In a motor-driven pipette this part rides on an M3 x 0.5 lead screw and carries the piston. Measure down the axis from the upper buffer, which it meets at 0; home is 13.5 mm lower and the bottom stop 20.5 mm lower. The screw's thread ends at 27.3 mm. A 2 mm guide pin, parallel and 6.6 mm off the axis, stops rotation. Opposite it, a light gate with a 2.4 mm gap, open from 8.1 to 11.8 mm off the axis, must switch at 22.5 mm at home. A spring of 7.4 mm bore pushes the part up with at most 5.3 N. Two prongs, centred 6.55 mm off the axis and square to the pin, wait at 20.5 mm and must be met 2.5 mm below home. The piston's hub has a 5.5 mm long M4 stud; its shoulder is at 47 mm at home. The surrounding bore is 8.3 mm in radius, and thrust reaches 80 N at stall. On the gate's side the bore has a way for a flag: 8 mm wide and out to 10.6 mm off the axis down to 25 mm, then a slit through the wall, at least 2.5 mm wide, down to 29.9 mm. Yearly: 5,000.

Nut, guide, ejector face and home flag must keep their places relative to each other, so they are one piece. Acetal slides well on a steel screw and pin. It is injection moulded, then drilled and tapped for both threads.

The stem is 33.5 mm long, which puts its end at the hub's shoulder, and 6.8 mm across at most, so it fits inside the spring. The nut's thread is 5.4 mm long; 80 N on ten turns is about 3.5 MPa. Below it the bore opens to 3.3 mm to clear the screw.

A flange 15.6 mm across and 2.5 mm thick takes the spring and reaches 1.2 mm past the prongs' centres. Its underside is 4.5 mm below the top, at 18 mm at home, which gives the 2.5 mm of free run. A fork 2.2 mm wide runs on the pin with 0.2 mm of play.

The flag is 1.2 mm thick, half the gate's gap, and ends 9 mm below the top, at the gate's centre at home.

The model, in OpenSCAD:

```openscad
// Slide. Nut, flange with a fork for the guide pin, and the flag for the home gate.
// z = 0 is the slide's top face and z runs down the axis, so the model stands upside down.
// SLIDE_TOP, SLIDE_X and GATE_X count from the pipette's top, 96.2 mm above the point where the slide meets the buffer.

$fn = 96;

SCREW_D = 3;
SLIDE_TOP = 96.2;
NUT_MOUTH = 1.6;
SLIDE_L = 33.5;
SLIDE_D = 6.6;
SLIDE_FLANGE = [2, 4.5];
NUT_L = 7;
GUIDE_Y = -6.6;
GUIDE_D = 2;
FLAG_R = [4.8, 10.3];
GATE_X = 118.7;
RISE = 13.5;
SLIDE_X = SLIDE_TOP + RISE;
HUB_THREAD = 5.5;
eps = 0.01;

// Revolves (radius, z) points about z.
module turned(profile) {
    rotate_extrude() polygon(profile);
}

// Rib or pocket of length x width at z0, which narrows by taper toward z1.
module block(place, length, width, z0, z1, taper = 0) {
    inset = 2 * (z1 - z0) * tan(taper);
    translate([place[0], place[1], z0])
        linear_extrude(height = z1 - z0, scale = [1 - inset / length, 1 - inset / width])
            square([length, width], center = true);
}

top = SLIDE_FLANGE[0];
under = SLIDE_FLANGE[1];

difference() {
    union() {
        turned([
            [0, 0], [SLIDE_D / 2, 0], [SLIDE_D / 2 + 0.1, top], [7.8, top],
            [7.8, under], [SLIDE_D / 2 + 0.1, under],
            [SLIDE_D / 2 - 0.2, SLIDE_L], [0, SLIDE_L]
        ]);
        block([(FLAG_R[0] + FLAG_R[1]) / 2, 0], FLAG_R[1] - FLAG_R[0], 1.2,
              top, GATE_X - SLIDE_X, taper = 0.5);
    }
    block([GUIDE_Y - 1, 0], 4.8, GUIDE_D + 0.2, top - eps, under + eps);
    turned([
        [0, -eps], [1.6, -eps], [1.6, NUT_MOUTH], [SCREW_D / 2, NUT_MOUTH],
        [SCREW_D / 2, NUT_L], [1.65, NUT_L],
        [1.65, SLIDE_L - HUB_THREAD - 0.5], [2, SLIDE_L - HUB_THREAD - 0.5],
        [2, SLIDE_L + eps], [0, SLIDE_L + eps]
    ]);
}
```
